Two of these carry the lift-out bucket of a commode chair, one on each side. Places are (sideways, rearward) from the chair's centre, in mm.

- Each hangs under two level round bars by M5 screws at (90, −190) and (64, 190).
- The bucket is round, centred at (0, −18). Under its rim the tub's radius is 133; the rim's lower edge is a ring of 142 to 144 radius and must land on the rails.
- The rails alone centre the bucket, which drops in from above, any way round.
- At the rear bar, the seat's hinge clamps begin 73 from the centre line and swing close round the bar.
- Worst load on one rail: 140 N, when a heavy user's seat sags onto the rim.
- Splashed and wiped often. 40,000 a year.

A straight rail between these screws would run through the tub, so the rail bows out round it. Its two long runs are tangents to the tub with 0.8 mm of play. They centre the bucket and carry the rim along two short arcs; two rails make four.

I use 6063-T6 flat bar, 15 × 5 mm, laid flat, bent soft on edge, drilled, aged and anodised. The width catches the whole rim despite the play. Bends have a 45 mm radius, three widths. Everything lies in one plane, so the same part turned over fits the other side.

The rear end runs straight back at 64 mm from the centre line. Its edge stands at 71.5 mm, 1.5 mm from the hinge clamp, and so also keeps the seat from wandering sideways.

At 140 N, each contact takes 70 N about 126 mm, fore and aft, from a screw: 8.8 N m over 62.5 mm³ is 141 MPa, below the yield of 170.

The model, in FreeCAD:

```python
"""Bucket rail."""

from math import acos, atan2, cos, degrees, hypot, radians, sin, tan

import FreeCAD as App
import Part
from FreeCAD import Vector

LEG_Y = 190
M5_HOLE = 5.5
RAIL_W, RAIL_T, RAIL_FRONT_X, RAIL_REAR_X, RAIL_TIP = 15, 5, 90, 64, 9
RAIL_R, RAIL_REAR_SLANT, RAIL_PLAY = 45, 35, 0.8  # spread round the bucket
BUCKET_Y = -18
BUCKET_R = 135
BUCKET_TAPER = 11
RIM_H = 10
RAIL_HOLES = [(RAIL_FRONT_X, -LEG_Y), (RAIL_REAR_X, LEG_Y)]
RAIL_RING = BUCKET_R - RIM_H * tan(radians(BUCKET_TAPER)) + RAIL_PLAY + RAIL_W / 2  # the two long runs of a rail are tangents to this circle
RAIL_FRONT_SLANT = degrees(atan2(LEG_Y + BUCKET_Y, RAIL_FRONT_X) - acos(RAIL_RING / hypot(LEG_Y + BUCKET_Y, RAIL_FRONT_X)))
KNEE_R = RAIL_RING / cos(radians((RAIL_REAR_SLANT + RAIL_FRONT_SLANT) / 2))
KNEE_ANGLE = radians((RAIL_REAR_SLANT - RAIL_FRONT_SLANT) / 2)
RAIL_KNEE = Vector(KNEE_R * cos(KNEE_ANGLE), BUCKET_Y + KNEE_R * sin(KNEE_ANGLE), 0)
RAIL_WAIST = Vector(RAIL_REAR_X, RAIL_KNEE.y + (RAIL_KNEE.x - RAIL_REAR_X) / tan(radians(RAIL_REAR_SLANT)), 0)
RAIL_PATH = [
    Vector(
        RAIL_FRONT_X - RAIL_TIP * sin(radians(RAIL_FRONT_SLANT)),
        -LEG_Y - RAIL_TIP * cos(radians(RAIL_FRONT_SLANT)),
        0,
    ),
    RAIL_KNEE,
    RAIL_WAIST,
    Vector(RAIL_REAR_X, LEG_Y + RAIL_TIP, 0),
]

# straight runs joined by tangent arcs
edges = []
start = RAIL_PATH[0]
for before, corner, after in zip(RAIL_PATH, RAIL_PATH[1:], RAIL_PATH[2:]):
    u = (corner - before).normalize()
    v = (after - corner).normalize()
    half_turn = u.getAngle(v) / 2
    setback = RAIL_R * tan(half_turn)
    arc_start = corner - u * setback
    arc_mid = corner + (v - u).normalize() * (RAIL_R / cos(half_turn) - RAIL_R)
    arc_end = corner + v * setback
    edges.append(Part.LineSegment(start, arc_start).toShape())
    edges.append(Part.Arc(arc_start, arc_mid, arc_end).toShape())
    start = arc_end
edges.append(Part.LineSegment(start, RAIL_PATH[-1]).toShape())
path = Part.Wire(edges)

along = (RAIL_PATH[1] - RAIL_PATH[0]).normalize()
across = along.cross(Vector(0, 0, 1)) * (RAIL_W / 2)
up = Vector(0, 0, RAIL_T / 2)
corners = [
    RAIL_PATH[0] + across + up,
    RAIL_PATH[0] - across + up,
    RAIL_PATH[0] - across - up,
    RAIL_PATH[0] + across - up,
]
profile = Part.makePolygon(corners + corners[:1])
rail = path.makePipeShell([profile], True, False)

drills = [
    Part.makeCylinder(M5_HOLE / 2, RAIL_T + 2, Vector(x, y, -RAIL_T / 2 - 1))
    for x, y in RAIL_HOLES
]

result = rail.cut(drills).removeSplitter()
Part.show(result)
```
